This plate carries a box-shaped gripper bracket on a robot's tool adapter. With the adapter's axis as origin and y toward the gripper, the adapter offers a spigot 31.4 mm across and 3 mm long. It also has four 6.6 mm holes on a 50 mm circle at 30°, 120°, 210° and 300°, through which M6 screws reach the robot, and a 6 mm dowel standing out 5 mm at 165° on that circle. The bracket's side plates lie at x = ±38 mm, with 4.5 mm holes at y = -22 and 6 mm, 5 mm from the adapter's face. Its deck rests on the plate at y = 37 mm. Three sleeved 4 mm air tubes must pass near the corner at x = -38, y = 37 mm. An emergency stop loads the joint with 30 N m. Coolant is present, and 3,000 plates are needed each year.

Side plates and deck fix three edges, and y = -32 mm gives the lower screws 10 mm of edge. The plate is 76 × 69 mm. At 10 mm thick, its edges take M4 threads in the middle, 8 mm deep, with 3 mm of metal on each side.

That thickness is a stock size of flat bar, so 6061-T6 bar of 80 × 10 mm is sawn a little over length, and only the edges and details are machined. The edges are milled to 76 × 69 mm, because the side plates and deck seat on them. It stands the coolant without a coating.

A 31.5 mm bore centres the plate on the spigot. Four M6 at 6 kN and a friction of 0.15 hold 4 × 6,000 × 0.15 × 25 mm = 90 N m, three times the load. The dowel's hole is 6.1 mm, so it sets the angle without fighting the spigot.

The air tubes get a 15 × 15 mm notch in the corner, with a 6 mm inner radius that a milling cutter leaves. It stays 6 mm clear of the nearest screw's counterbore.

The part in CadQuery (millimetres):

```python
"""Bracket back."""

import math
import cadquery as cq

TOOL_CLOCK = 15  # degrees by which the adapter's screws and dowel are turned back about its axis
LEAD_IN = 0.5
ISO_PCD = 50
ISO_RECESS = (31.5, 8)
ISO_PIN = 6
BACK_T = 10
DECK_T = 8
BOX_W = 76
BOX_BOTTOM = -32
BOX_TOP = 45
BACK_NOTCH, BACK_NOTCH_R = 15, 6  # in the corner of the back plate, for the air tubes
PITCH = {2: 0.4, 2.5: 0.45, 3: 0.5, 4: 0.7, 5: 0.8, 6: 1, 8: 1.25}
CLEARANCE = {2.5: 2.9, 3: 3.4, 4: 4.5, 5: 5.5, 6: 6.6}


def polar(r, angle):
    return r * math.cos(math.radians(angle)), r * math.sin(math.radians(angle))


def circle_of(pcd, count, first=0):
    return [polar(pcd / 2, first + 360 * k / count) for k in range(count)]


ADAPTER_PIN = polar(ISO_PCD / 2, 180 - TOOL_CLOCK)
ADAPTER_SPOTS = circle_of(ISO_PCD, 4, 45 - TOOL_CLOCK)
DECK_Z = BOX_TOP - DECK_T
BACK_SCREW_Z = (-22, 6)


def back_notch():
    return (
        cq.Workplane("XY")
        .center(-BOX_W / 2, DECK_Z)
        .rect(2 * BACK_NOTCH, 2 * BACK_NOTCH)
        .extrude(BACK_T)
        .edges("|Z")
        .fillet(BACK_NOTCH_R)
    )


back = (
    cq.Workplane("XY", origin=(0, BOX_BOTTOM, 0))
    .box(BOX_W, DECK_Z - BOX_BOTTOM, BACK_T, centered=(True, False, False))
    .faces(">Z")
    .workplane(origin=(0, 0, BACK_T))
    .hole(ISO_RECESS[0])
    .faces("<Z")
    .edges("%CIRCLE")
    .chamfer(LEAD_IN)
    .cut(back_notch())
)

back = (
    back.faces(">Z")
    .workplane(origin=(0, 0, BACK_T))
    .pushPoints(ADAPTER_SPOTS)
    .cboreHole(CLEARANCE[6], 11, 1)
    .faces(">Z")
    .workplane(origin=(0, 0, BACK_T))
    .pushPoints([ADAPTER_PIN])
    .hole(ISO_PIN + 0.1)
)

# tapped M4 holes in both sides, with the core drilled two pitches deeper
for side in (1, -1):
    face = cq.Plane(origin=(side * BOX_W / 2, 0, BACK_T / 2), xDir=(0, 1, 0), normal=(side, 0, 0))
    back = (
        back.copyWorkplane(cq.Workplane(face))
        .pushPoints([(z, 0) for z in BACK_SCREW_Z])
        .cboreHole(4 - PITCH[4], 4, 8, depth=8 + 2 * PITCH[4])
    )

result = back
```
